- Shields a radio receiver on the side of a crane's column, and carries it.
- Datum: the front of two posts; x rearward, z up, depth from the column's side plate.
- Posts: 60 mm high, M6 threads, at x = 0 and 150, z = 0.
- Receiver: plastic case 120 × 76 × 40 mm, centred at x = 85, z = 67, with M5 threads at x = 18 and 152. It has to hear a handset.
- Its cables come out of a window in the side plate behind it.
- Below the posts, reinforcing plates stand 10 mm proud of the side plate. A pin head, 43 mm across, stands 15 mm proud at x = 50, z = −77.
- Flanges along the side plate's edges stand 27.5 mm proud. The near face of the rear one rises from x = 131, z = −95 to x = 197, z = 31; that of the upper one from x = −20, z = 138 to x = 15, z = 162.
- Rain, and knocks from site traffic.
- One per crane, so 150 a year.

I hang the receiver inside the cover's face, so two M6 screws free both together. The face lies on the 60 mm posts, which leaves 20 mm behind the receiver for its plugs.

The cover is one piece of 2 mm DC01, laser-cut, folded, and welded at the four corners between its walls. Five walls, 51 mm deep, shield the top and the sides. The underside stays open, so water runs out. The walls stop 1 mm short of the reinforcing plates, and so can't rock on them or rub through the paint. The face reaches down over the pin head, all but its lowest 3.5 mm.

Steel would screen the radio, so a 70 × 42 mm window leaves part of its plastic case bare. Its centre lies at x = 65, z = 77, where the case lies behind all of it, and 9 mm of metal stays between it and the hole of the receiver's front screw. With the window 15 mm further forward, that screw's head would catch only the window's edge, by less than 2 mm, and the rear screw would do most of the holding. The window would also run 10 mm past the front end of the case, and let rain in there. The holes are 6.6 mm for the posts, which allows for errors in where they stand, and 5.5 mm for the receiver's two screws.

The part in CadQuery (millimetres):

```python
"""Radio cover. The front post, the brief's datum, stands at x = 1150, z = 1045; the side plate's face lies at y = 84.5, and y points out of it."""

import math
import cadquery as cq

SIDES = (-1, 1)
CLEAR = {3: 3.4, 4: 4.5, 5: 5.5, 6: 6.6, 8: 9, 10: 11, 12: 13.5, 16: 17.5}  # ISO 273 clearance holes
SEAM_GAP, RELIEF = 0.05, 0.6
COVER_T = 2
COVER_R = 2
EAR = 14
CHEEK_IN = 76.5
CHEEK_T = 8
DOUBLER_T = 5
CHEEK_OUT = CHEEK_IN + CHEEK_T
RADIO_COVER, RADIO_DEEP, RADIO_AT = [(1130, 950), (1272, 950), (1335, 1076), (1335, 1185), (1165, 1185), (1130, 1158)], 60, (1235, 1112, 120, 76, 40)
RADIO_POSTS = [(1150, 1045), (1300, 1045)]


def unit_ears(size):
    return [(s * (size[0] + EAR) / 2, 0) for s in SIDES]


def ears_at(x, y, *size):
    return [(x + u, y + v) for u, v in unit_ears(size)]


face, foot = CHEEK_OUT + RADIO_DEEP + COVER_T, CHEEK_OUT + 2 * DOUBLER_T + 1
bend = COVER_R + COVER_T  # outer radius of the folds
front = cq.Workplane("XZ", origin=(0, face, 0))

# The flat front stops where the folds begin; its bottom edge has no fold, so the outline is lengthened there before the inset
(x0, z0), (x1, z1), (x2, z2) = RADIO_COVER[:3]
lengthened = [(x0, z0 - bend), (x1 - bend * (x2 - x1) / (z2 - z1), z1 - bend), *RADIO_COVER[2:]]
cover = front.polyline(lengthened).close().offset2D(-bend, "intersection").extrude(COVER_T)

# Walls round all but the bottom edge, with a relief at each corner of the folds and a seam between the walls
rim = [cq.Vector(x, face, z) for x, z in RADIO_COVER[1:] + RADIO_COVER[:1]]
ways = [(b - a).normalized() for a, b in zip(rim, rim[1:])]
turns = [math.tan(u.getAngle(v) / 2) for u, v in zip(ways, ways[1:])]
seams = [0, *[COVER_T * turn + SEAM_GAP for turn in turns], 0]
reliefs = [0, *[bend * turn + RELIEF for turn in turns], 0]
outer_mid = bend - bend * math.sqrt(0.5)
inner_mid = bend - COVER_R * math.sqrt(0.5)

for k, way in enumerate(ways):
    length = (rim[k + 1] - rim[k]).Length
    # local x points into the cover, local y from the front towards the foot
    section = cq.Workplane(cq.Plane(rim[k], way.cross(cq.Vector(0, 1, 0)), way))
    fold = (
        section.workplane(offset=reliefs[k])
        .moveTo(bend, 0)
        .threePointArc((outer_mid, outer_mid), (0, bend))
        .lineTo(COVER_T, bend)
        .threePointArc((inner_mid, inner_mid), (bend, COVER_T))
        .close()
        .extrude(length - reliefs[k] - reliefs[k + 1])
    )
    wall = (
        section.workplane(offset=seams[k])
        .moveTo(0, bend)
        .rect(COVER_T, face - foot - bend, centered=False)
        .extrude(length - seams[k] - seams[k + 1])
    )
    cover = cover.union(fold).union(wall)

# all of it over the case, and clear of the front screw
window = front.center(RADIO_AT[0] - 20, RADIO_AT[1] + 10).rect(70, 42).extrude(COVER_T).edges("|Y").fillet(6)
cover = cover.cut(window)
cover = cover.cut(front.pushPoints(RADIO_POSTS).circle(CLEAR[6] / 2).extrude(COVER_T))
cover = cover.cut(front.pushPoints(ears_at(*RADIO_AT)).circle(CLEAR[5] / 2).extrude(COVER_T))

result = cover
```
